- Links a hydraulic damper's eye to the thigh part of a prosthetic knee.
- Datum: the middle of the joint.
- Thigh part: two lugs, each from 9.5 to 18 mm off the middle, with reamed 8 mm bores in line.
- Eye: two PTFE-lined bushes, 8 mm bore, each from 1.9 to 9.4 off the middle. They swing about 130° on the pin at every full bend.
- An M4 set screw enters one lug at right angles, 14.3 off the middle, to hold the pin.
- The fork outside the lugs is 38 wide.
- Load: 10.4 kN across the pin, at the damper's relief pressure.
- Sweat and rain; no grease. The workshop must be able to push the pin out again.
- 600 a year.

Bending decides this pin. Each side carries 5.2 kN. If the lug's reaction is taken at its middle, 13.75 mm out, and the bush's load at 5.65, the moment is 5.2 kN × 8.1 mm = 42 N m. On a 7.98 mm pin that is about 840 MPa. This is the pessimistic view, but it rules out soft stainless steel.

I turn the pin from 420, harden it through and grind it centreless. The hard, smooth surface also suits the PTFE bushes, and 420 bears damp.

The pin is 36 mm long, flush with the lugs, and has 0.02 of play in its bores. Chamfers of 0.6 lead it in.

At the set screw runs a groove 4 mm wide and 0.4 deep. The screw in it stops the pin from wandering sideways, and its mark stays below the ground surface, so the pin still slides out. The groove lies inside the lug, where the bending is small.

The part in OpenSCAD (millimetres):

```openscad
// Upper pin.

$fn = 96;

LINK_X = 18;
PIN_D = 8;
PIN_PLAY = 0.02;
PIN_GROOVE = 0.4;
PIN_GROOVE_W = 4;
PIN_SCREW_X = 14.3;

chamfer = 0.6;
eps = 0.01;

d = PIN_D - PIN_PLAY;

// The half section of a round pin about z, chamfered at both ends.
module half_section(d, z0, z1, c) {
    polygon([
        [0, z0],
        [d / 2 - c, z0],
        [d / 2, z0 + c],
        [d / 2, z1 - c],
        [d / 2 - c, z1],
        [0, z1]
    ]);
}

module groove(d0, d1, z0, z1) {
    translate([d0 / 2, z0])
        square([(d1 - d0) / 2 + eps, z1 - z0]);
}

module pin() {
    rotate_extrude()
        difference() {
            half_section(d, -LINK_X, LINK_X, chamfer);
            groove(PIN_D - 2 * PIN_GROOVE, PIN_D,
                   PIN_SCREW_X - PIN_GROOVE_W / 2, PIN_SCREW_X + PIN_GROOVE_W / 2);
        }
}

pin();
```
